All distances run outward from the craft's centre.
- This is the arm of a four-rotor survey drone. It carries a motor and propeller at 325 mm.
- Inner seats: split nylon blocks bored 15.92 mm grip it from 60 to 78 mm and from 96 to 130 mm. The frame plates clamp the second block only as far as 110 mm.
- Outer seat: a 16 mm metal clamp from 265 mm, with a floor at 295 mm.
- A metal sleeve, 13.7 mm outside and 11.5 mm inside, is glued into the tube's outer 30 mm. It backs the wall under the metal clamp and guides the leads.
- Fixed 3 mm dowels point at the tube's axis, from above and below at 69 mm and from above at 280 mm. They must set its length and its twist.
- A plug 10 x 5.2 mm on its leads is pulled through during assembly.
- Load: about 0.25 kg at the motor, under 18 g on landing, is 44 N down. Thrust is 19 N up.
- Dripping water; 200 a year.

The seats call for a 16 mm outside, so the wall is the main choice. I take 1 mm, in 6061-T6 tube. The 14 mm bore takes the sleeve with 0.15 mm all round for glue. The plug is at most 11.3 mm across its corners, so it passes the sleeve's 11.5 mm bore with only about 0.2 mm to spare.

The worst bending is at 110 mm, where the plates' grip ends: 44 N x 215 mm over a section modulus of 166 mm³ gives 57 MPa. The tip sinks about 1.6 mm. Carbon would save some 13 g an arm, but small close holes in a thin wound wall can split.

The tube is sawn to 234.5 mm, so its end stays 0.5 mm short of the outer seat's floor. A rough saw cut then can't disturb the position, which the dowels set. Their 3.05 mm holes go through both walls at 9 and 220 mm from the inner end. They are reamed in one jig, because any twist between them would tilt the motor. The tube is anodised against the wet.

CAD program (build123d, mm):

```python
"""Arm tube. x runs outward from its inner end, which lies 60 mm from the craft's centre; z is up."""

from build123d import *

MOTOR_R = 325
TUBE_D, TUBE_WALL, ARM_START, ARM_L = 16, 1, 60, 234.5
ROOT_R = 69
KEY_SLIP = 3.05
SCALLOP_X = -45
KEY_XS = (ROOT_R - ARM_START, MOTOR_R + SCALLOP_X - ARM_START)
CUT = Mode.SUBTRACT

with BuildPart() as part:
    with BuildSketch(Plane.YZ):
        Circle(TUBE_D / 2)
        Circle(TUBE_D / 2 - TUBE_WALL, mode=CUT)
    extrude(amount=ARM_L)
    with Locations(*[(x, 0, 0) for x in KEY_XS]):  # reamed in one jig
        Hole(KEY_SLIP / 2)

result = part.part
```
